A 2.1 t wrench head hangs in a fork from two of these, one at each side, and tilts about the wrist axis. Using that axis as datum: the head's bridge, a flat plate, has its top face 185 mm below, and offers a seat from 25 to 210 mm behind. The wrist boss is 110 mm in outside diameter. A tilt cylinder with a 25 mm pin acts 30 mm behind and 167 mm above the axis, with up to 65 kN. A 70 mm bar meets the outer face 67 mm behind and 125 mm below. Sideways, the cylinder's eye lies against the inner face, 425 mm from the machine's centre, and the fork starts at 460. We build sixty a year.

Weight is the small load here: 10 kN a side. The cylinder decides, with 65 kN at 170 mm from the wrist, or 11 kN m at most.

There are 35 mm between cylinder and fork. A 30 mm plate of S355 uses most of that and leaves 5 mm for running clearance. Its outline is drawn taut round three places: 80 mm radius at the wrist, 32 at the cylinder's pin, and a foot 185 mm long on the bridge. A 90 mm hollow behind the wrist leaves a neck of about 141 mm. There 11 kN m gives 112 MPa.

The wrist hole is 110.4 mm, so the boss slips in for welding with nearly 25 mm of plate round it. The pin's hole is reamed after welding, in line with the lug that makes the other half of its fork. The plate is profile-cut with its edges broken, and one shape serves both sides.

CAD program (build123d, mm):

```python
"""Hanger, drawn in the side view: x runs rearward from the drill pipe's axis, y up from the floor, and the thickness along z.

The wrist axis, the brief's datum, is at (170, 1695) here; WRIST and PIPE_X themselves count x from the machine's slewing axis.
"""

from math import acos, atan2, cos, degrees, dist, radians, sin
from build123d import *

WELD_GAP = 0.4  # a hole is this much larger than the boss welded into it
WRIST = (-1110, 1695)
PIPE_X = -1280
TILT_PIN_D = 25
BRIDGE_Z = 1485
BRIDGE_T = 25
BRIDGE_TOP = BRIDGE_Z + BRIDGE_T
HANGER_T = 30
HANGER_BOSS_D = 110
HORN = (200, 1862)


def polar(r, angle, centre=(0, 0)):
    return centre[0] + r * cos(radians(angle)), centre[1] + r * sin(radians(angle))


def heading(a, b):
    return degrees(atan2(b[1] - a[1], b[0] - a[0]))


def closed(bends):
    """The face inside a chain of (entry, crown, exit) arcs and plain corners, joined by straight lines."""
    edges = []
    for (entry, crown, leave), (following, _, _) in zip(bends, bends[1:] + bends[:1]):
        if crown:
            edges.append(Edge.make_three_point_arc(entry, crown, leave))
        if dist(leave, following) > 1e-6:
            edges.append(Edge.make_line(leave, following))
    return Face(Wire(edges))


def wrap(*circles):
    """A plate outline drawn taut round circles (x, y, radius), anticlockwise; radius 0 is a corner, a negative one a hollow."""
    normals = [heading(a, b) - degrees(acos((a[2] - b[2]) / dist(a[:2], b[:2]))) for a, b in zip(circles, circles[1:] + circles[:1])]
    bends = []
    for (x, y, r), entry, leave in zip(circles, normals[-1:] + normals[:-1], normals):
        sweep = (leave - entry) % 360 - 360 * (r < 0)
        bends.append((polar(r, entry, (x, y)), r and polar(r, entry + sweep / 2, (x, y)), polar(r, leave, (x, y))))
    return closed(bends)


def drill(points, d, z, depth=None, up=False):
    """Holes along z from the face at z, downward unless up; through if no depth is given."""
    with Locations(*[Pos(x, y, z) * Rot(180 * up, 0, 0) for x, y in points]):
        Cylinder(d / 2, depth or 1000, align=(Align.CENTER, Align.CENTER, Align.MAX), mode=Mode.SUBTRACT)


HEAD_WRIST = (WRIST[0] - PIPE_X, WRIST[1])

with BuildPart() as hanger:
    extrude(wrap((195, BRIDGE_TOP, 0), (380, BRIDGE_TOP, 0), (380, BRIDGE_TOP + 25, 0), (340, 1710, -90), (*HORN, 32), (*HEAD_WRIST, 80)), HANGER_T)
    drill([HEAD_WRIST], HANGER_BOSS_D + WELD_GAP, HANGER_T)
    drill([HORN], TILT_PIN_D, HANGER_T)

result = hanger.part
```
